The open ends of a drone's landing runners need closing, to keep out mud and water and to cover the sawn edge. Each runner is a tube of 20 mm outside and 18.4 mm inside diameter, and its nearest cross bolt is 134 mm from the end. The closure is pushed in by hand and must stay in when the end drags over grass or takes a knock on concrete, with up to 184 N on landing. It lives outdoors in sun and rain. The yearly need is 200.

Something soft that holds by its own squeeze needs no glue or screw, so this is a rubber plug. EPDM stands up to sun and water. It is pressed in a simple two-part mould that parts at the shoulder.

The shank is 19.2 mm across, 0.8 mm more than the tube's bore, and 12 mm long. A 1 mm chamfer starts it into the tube. An 11 mm hole up its middle leaves a wall of about 4 mm, which can give way inward as the plug is pushed home and then presses back on the tube.

Outside, the cap is a half ball of 10 mm radius. It runs flush with the tube, covers the sawn edge and slides over the ground without catching. The hole goes on 4 mm into the ball and leaves 6 mm of rubber at the tip for wear and knocks.

The model, in CadQuery:

```python
"""Skid cap."""

import cadquery as cq

LEG_D = 20
LEG_WALL = 0.8
SKID_CAP_SHANK = 12
SKID_CAP_HOLLOW = (11, 4)

dome = cq.Workplane("XY").sphere(LEG_D / 2, angle1=0)

cap = (
    cq.Workplane("XY")
    .circle(LEG_D / 2 - LEG_WALL + 0.4)
    .extrude(-SKID_CAP_SHANK)
    .faces("<Z")
    .edges()
    .chamfer(1)
    .union(dome)
    .faces("<Z")
    .workplane(origin=(0, 0, -SKID_CAP_SHANK))
    .hole(SKID_CAP_HOLLOW[0], SKID_CAP_SHANK + SKID_CAP_HOLLOW[1])
)

result = cap
```
